- Roofs the gears of a mini servo and hangs it in a helicopter. Datum: mid-length, underside; x toward the output.
- Frame below, at z 16: 35.5 × 15 mm, with a hole and a slot for 1.2 mm dowels at (2.6, ±6), 1.6 mm deep. Four 1.7 mm screws at (±15.9, ±5.6) rise to z 22.5.
- Airframe: 36 × 15.5 mm slot, seat at z 19, four rubbers needing 4.5 mm holes at 42 × 7.7 mm.
- Bearing 10 × 2.5 mm, x 6.75, z 25.1–27.6, 53 N; a 5.9 mm spline passes through.
- Gear pins to z 27: 1.5 mm at x −2.75, 1.2 mm at x −10.275. Gears end at z 24.65 and need 0.25 mm of end play. The one at x −2.75, the third, is 12.3 mm across. The second, at x −10.275, is 12.3 mm across at z 15.8–17; the output gear, at x 6.75, is 12.6 mm across at z 17.45–21.15.
- Output tab, ±14° wide, radius 6.3 mm, z 21.15–23.55: stop it at ±90° against 0.196 N m.
- Horn turns above z 29.3.
- Label, 7.6 mm along x, 12.2 mm across and 0.2 mm thick, glued flush into the top at x −6.5.
- 50,000 a year.

Bearing, pins and dowels must line up with the frame, so a single mould core forms them all. PA6-GF30 carries the bearing load and takes the screws' threads directly; they reach 6.5 mm into it.

The bearing's pocket is 10.01 mm, a push fit. Its shoulder lies 0.1 mm above the ring, so at nominal sizes the screws' clamping force does not pass through the balls. A housing tied to both side walls takes the 53 N.

The pin bosses end at z 24.9, which sets the end play. The thin pin's boss is stepped down to 2.4 mm at its end. That leaves 7.525 − 6.14 − 1.2 = 0.18 mm to the neighbouring gear's teeth, where the full 3.2 mm would overlap them and could rub when that gear floats up.

Two ribs start at ±104° from x, so a tab that reaches 14° to each side stops at ±90°.

The lugs are 2 mm thick and moulded on. Their holes open outward through 2.5 mm throats, so the rubbers slide in from the end.

The model, in CadQuery:

```python
"""Top cover."""

import math
import cadquery as cq

CASE_L, CASE_W, CASE_H, CASE_R = 35.5, 15.0, 28.6, 1.2
WALL = 1.0
DRAFT = 0.5
LEAD_IN = 0.3
EDGE_R = 0.25
ROOM_L, ROOM_W = CASE_L - 2 * WALL, CASE_W - 2 * WALL
SEAM_Z, SEAM_BREAK = 16.0, 0.1
LUG_L, LUG_Z, LUG_T, LUG_R, LUG_COVE = 48.0, 19.0, 2.0, 1.0, 0.5
MOUNT_X, MOUNT_Y, MOUNT_D, MOUNT_THROAT = 42.0, 7.7, 4.5, 2.5  # takes the usual servo mounting rubbers
MARK_X, MARK_D, MARK_DEPTH = -21.9, 2.2, 0.1
SHOULDER_Z, END_Z = 27.6, 24.7
SHOULDER = [(-CASE_L / 2, END_Z), (-9.6, 26.8), (-9.1, SHOULDER_Z), (9.4, SHOULDER_Z), (CASE_L / 2, END_Z)]
DECK_Z, NOSE_Z, DECK_W, DECK_LEAN, DECK_FOOT = 28.3, 27.8, 13.5, 3.0, 24.0
DECK = [(-16.2, DECK_FOOT), (-13.8, NOSE_Z), (-11.1, NOSE_Z), (-11.0, DECK_Z), (13.4, DECK_Z), (14.8, DECK_FOOT)]
BOSS_D, SHAFT_HOLE_D = 12.2, 6.4
LABEL_X, LABEL_L, LABEL_W, LABEL_T, LABEL_R, LABEL_PLAY = -6.5, 7.6, 12.2, 0.2, 0.3, 0.1
VAULT_W = 11.0
VAULT = [(-13.7, 23.5), (-12.9, 26.7), (-10.3, 26.7), (-10.0, 27.1), (4.0, 27.1), (4.0, 23.5)]
RECESS_H = 0.5
SCREW_X, SCREW_Y = 31.8, 11.2
SCREW_CLEAR_D, SCREW_PILOT_D, POST_D, TIP_ROOM = 1.9, 1.45, 3.6, 0.7
CASE_SCREW_L = 22.0
MESH_2 = (9, 34, 0.35, 0.4, 0.95, 0.95, 0.04)
MESH_4 = (14, 24, 0.5, 0.3, 1.0, 0.9, 0.05)


def centres(mesh):
    return (mesh[0] + mesh[1]) * mesh[2] / 2


def wheel_tip_r(mesh):
    return (mesh[1] / 2 - mesh[3] + mesh[5]) * mesh[2]


OUTPUT_X = 6.75
CENTRE_X = OUTPUT_X - centres(MESH_4)
SECOND_X = CENTRE_X - centres(MESH_2)
PLATE_Z = 14.4
THRUST_H = 0.15
END_PLAY, TIP_GAP = 0.25, 0.25
GEAR_GAP, OUTPUT_GAP = END_PLAY + 0.2, 0.3  # over a gear that floats, and over the output, which does not
FACE_1, FACE_2, FACE_3, FACE_4 = 0.8, 1.2, 3.2, 3.7
GEAR_1_Z = PLATE_Z + THRUST_H
GEAR_2_Z = GEAR_1_Z + FACE_1 + GEAR_GAP
GEAR_3_Z = GEAR_2_Z + FACE_2 + GEAR_GAP
WHEEL_3_Z = GEAR_3_Z + FACE_4 + OUTPUT_GAP
GEARS_TOP = WHEEL_3_Z + FACE_3
LONG_PIN, SHORT_PIN, PIN_TOP = (1.5, 16.0), (1.2, 10.0), 27.0  # diameter and length
PIN_PRESS = 0.01
PIN_BOSS_D = 3.2
SHORT_THRUST_D = 2.4  # the end of the short pin's boss in the cover, beside the third gear's teeth
UPPER_BEARING = (6.0, 10.0, 2.5)
BEARING_PLAY = 0.01
UPPER_BEARING_Z = GEARS_TOP + GEAR_GAP
RING_T, RING_RELIEF, BEARING_ROOM = 0.45, 0.1, 0.1  # the room over the upper ring keeps the case screws' force off the balls
HOUSING_D = 12.0
TIE_W = 5.2
TRAVEL = 90.0
TAB_HALF_ANGLE = 14.0
STOP_ANGLE = 24.0
DOWEL_X, DOWEL_Y, DOWEL_D, DOWEL_H = 2.6, 6.0, 1.2, 1.3
DOWEL_RIB_T = 1.4
RIB_T = 0.9


def level(z, x=0.0):
    return cq.Workplane("XY", origin=(x, 0, z))


def underside(z):
    """A level that faces down, for holes drilled from below."""
    return cq.Workplane(cq.Plane(origin=(0, 0, z), xDir=(1, 0, 0), normal=(0, 0, -1)))


def polar(r, angle):
    return (r * math.cos(math.radians(angle)), r * math.sin(math.radians(angle)))


def outline(points, reach):
    """A closed run of straight lines in the side view, run out to both sides."""
    return cq.Workplane("XZ").polyline(points).close().extrude(reach, both=True)


def rounded(length, width, r, z, x=0.0):
    """A rectangle with round corners."""
    return level(z, x).placeSketch(cq.Sketch().rect(length, width).vertices().fillet(r))


def sector(r0, r1, a0, a1, plane):
    """A piece of a ring, between two radii and two angles."""
    inner, outer = ([polar(r, a) for a in (a0, (a0 + a1) / 2, a1)] for r in (r0, r1))
    return (
        plane.moveTo(*inner[0])
        .threePointArc(inner[1], inner[2])
        .lineTo(*outer[2])
        .threePointArc(outer[1], outer[0])
        .close()
    )


def room_between_posts(length, width, post_d):
    """The inside of the case between its four screw posts."""
    l, w = length / 2, width / 2
    x, y = (SCREW_X - post_d) / 2, (SCREW_Y - post_d) / 2
    points = [(l, -y), (l, y), (x, y), (x, w), (-x, w), (-x, y), (-l, y),
              (-l, -y), (-x, -y), (-x, -w), (x, -w), (x, -y), (l, -y)]
    posts = cq.selectors.BoxSelector((-x - 0.1, -y - 0.1, -1), (x + 0.1, y + 0.1, 1))
    return cq.Sketch().polygon(points).vertices(posts).fillet(post_d / 2)


def lean(height):
    """What the draft takes off a side over that height."""
    return height * math.tan(math.radians(DRAFT))


def drafted_room(length, width, mouth_z, end_z):
    """A room between the posts, which narrows away from its mouth."""
    less = 2 * lean(abs(end_z - mouth_z))
    first = room_between_posts(length, width, POST_D)
    last = room_between_posts(length - less, width - less, POST_D + less)
    return level(mouth_z).placeSketch(first, last.moved(cq.Location((0, 0, end_z - mouth_z)))).loft(ruled=True)


ceiling = [(x, z - WALL - 0.1) for x, z in SHOULDER]
seat_z, mouth = UPPER_BEARING_Z + UPPER_BEARING[2] + BEARING_ROOM, UPPER_BEARING_Z + 0.05
thrust_z = GEARS_TOP + END_PLAY

shoulder = (
    rounded(CASE_L, CASE_W, CASE_R, LUG_Z)
    .extrude(CASE_H - LUG_Z, taper=DRAFT)
    .intersect(outline([(-CASE_L / 2, 0), *SHOULDER, (CASE_L / 2, 0)], CASE_W))
    .edges()
    .filter(lambda e: e.BoundingBox().zmin > END_Z - 0.5)
    .fillet(EDGE_R)
)

deck = (
    level(DECK_FOOT)
    .rect(CASE_L, DECK_W)
    .extrude(CASE_H - DECK_FOOT, taper=DECK_LEAN)
    .intersect(outline(DECK, CASE_W))
    .edges()
    .filter(lambda e: e.BoundingBox().zmax > DECK_FOOT + 1
            and not DECK[2][0] - 0.1 < e.Center().x < DECK[3][0] + 0.1)
    .fillet(0.15)
)

room = (
    drafted_room(ROOM_L, ROOM_W, SEAM_Z, CASE_H)
    .intersect(outline([(-CASE_L / 2, 0), *ceiling, (CASE_L / 2, 0)], CASE_W))
    .union(outline(VAULT, VAULT_W / 2))
    # two posts give way to the second gear
    .union(level(SEAM_Z, SECOND_X).circle(wheel_tip_r(MESH_2) + TIP_GAP).extrude(GEAR_3_Z - SEAM_Z))
)
# Bearing housing, tied to both side walls
room = room.cut(level(mouth, OUTPUT_X).circle(HOUSING_D / 2).extrude(CASE_H))
room = room.cut(level(mouth, OUTPUT_X).rect(TIE_W, CASE_W).extrude(CASE_H))
# Stops for the tab of the output gear
for side in (1, -1):
    first = side * (TRAVEL + TAB_HALF_ANGLE)
    stop = sector(UPPER_BEARING[1] / 2 + LEAD_IN + 0.05, CASE_W / 2 + 1, first, first + side * STOP_ANGLE, level(WHEEL_3_Z, OUTPUT_X))
    room = room.cut(stop.extrude(CASE_H))
# Ribs that carry the dowels, and run up into the stops
room = room.cut(
    level(SEAM_Z, DOWEL_X)
    .pushPoints([(0, DOWEL_Y + WALL / 2), (0, -DOWEL_Y - WALL / 2)])
    .slot2D(WALL + DOWEL_RIB_T, DOWEL_RIB_T, 90)
    .extrude(CASE_H - SEAM_Z, taper=-DRAFT)
)
# Bosses of the gear pins, and the rib that joins them; the short pin's is stepped to clear the third gear
for x, d, z in ((CENTRE_X, PIN_BOSS_D, thrust_z), (SECOND_X, SHORT_THRUST_D, thrust_z), (SECOND_X, PIN_BOSS_D, GEARS_TOP + GEAR_GAP)):
    room = room.cut(level(z, x).circle(d / 2).extrude(CASE_H))
room = room.cut(level(GEARS_TOP + 1, SECOND_X).box(OUTPUT_X - SECOND_X, RIB_T, 3, centered=(False, True, False)))

p = (
    shoulder.union(deck)
    .union(rounded(CASE_L, CASE_W, CASE_R, LUG_Z).extrude(SEAM_Z - LUG_Z, taper=DRAFT))
    .faces("<Z")
    .edges()
    .chamfer(SEAM_BREAK)
)
# Mounting lugs with four open holes
p = (
    p.union(rounded(LUG_L, CASE_W, LUG_R, LUG_Z).extrude(LUG_T, taper=DRAFT))
    .cut(level(LUG_Z).rarray(MOUNT_X, MOUNT_Y, 2, 2).circle(MOUNT_D / 2).extrude(LUG_T))
    .cut(level(LUG_Z).rarray(MOUNT_X + MOUNT_D, MOUNT_Y, 2, 2).rect(MOUNT_D, MOUNT_THROAT).extrude(LUG_T))
)
# coves at the lugs' roots
mid = LUG_COVE * (1 - math.sqrt(0.5))
cove = (
    cq.Workplane("XZ", origin=(CASE_L / 2 - lean(2 * LUG_T), 0, LUG_Z + LUG_T))
    .moveTo(0, LUG_COVE)
    .threePointArc((mid, mid), (LUG_COVE, 0))
    .lineTo(LUG_COVE, -LUG_COVE)
    .lineTo(-LUG_COVE, -LUG_COVE)
    .lineTo(-LUG_COVE, LUG_COVE)
    .close()
    .extrude(CASE_W / 2 - CASE_R, both=True)
)
p = p.union(cove).union(cove.mirror("YZ"))
p = p.cut(level(LUG_Z + LUG_T, MARK_X).circle(MARK_D / 2).extrude(-MARK_DEPTH))
# Low boss round the output, and the label's recess
p = p.union(cq.Workplane(obj=cq.Solid.makeCone(BOSS_D / 2 + 0.1, BOSS_D / 2, CASE_H - DECK_Z, cq.Vector(OUTPUT_X, 0, DECK_Z))))
p = p.cut(rounded(LABEL_L + 2 * LABEL_PLAY, LABEL_W + 2 * LABEL_PLAY, LABEL_R, DECK_Z, LABEL_X).extrude(-LABEL_T))
p = p.cut(room)
# Bearing seat with a relief over the inner ring
r = (UPPER_BEARING[1] + BEARING_PLAY) / 2
seat = [(0, mouth), (r + LEAD_IN, mouth), (r, mouth + LEAD_IN), (r, seat_z), (r - RING_T, seat_z),
        (r - RING_T, seat_z + RING_RELIEF), (SHAFT_HOLE_D / 2, seat_z + RING_RELIEF), (SHAFT_HOLE_D / 2, CASE_H), (0, CASE_H)]
p = p.cut(cq.Workplane("XZ", origin=(OUTPUT_X, 0, 0)).polyline(seat).close().revolve(360, (0, 0, 0), (0, 1, 0)))
# Pin sockets, screw pilots and dowels
for x, (d, _) in ((CENTRE_X, LONG_PIN), (SECOND_X, SHORT_PIN)):
    p = (
        p.copyWorkplane(underside(thrust_z))
        .pushPoints([(x, 0)])
        .cskHole(d - PIN_PRESS, d + 2 * LEAD_IN, 90, PIN_TOP + 0.2 - thrust_z)
    )
p = (
    p.copyWorkplane(underside(SEAM_Z))
    .rarray(SCREW_X, SCREW_Y, 2, 2)
    .cskHole(SCREW_PILOT_D, SCREW_CLEAR_D, 20, RECESS_H + CASE_SCREW_L + TIP_ROOM - SEAM_Z)
)
p = (
    p.union(level(SEAM_Z, DOWEL_X).pushPoints([(0, DOWEL_Y), (0, -DOWEL_Y)]).circle(DOWEL_D / 2).extrude(-DOWEL_H))
    .faces("<Z")
    .edges()
    .chamfer(LEAD_IN)
)

result = p
```
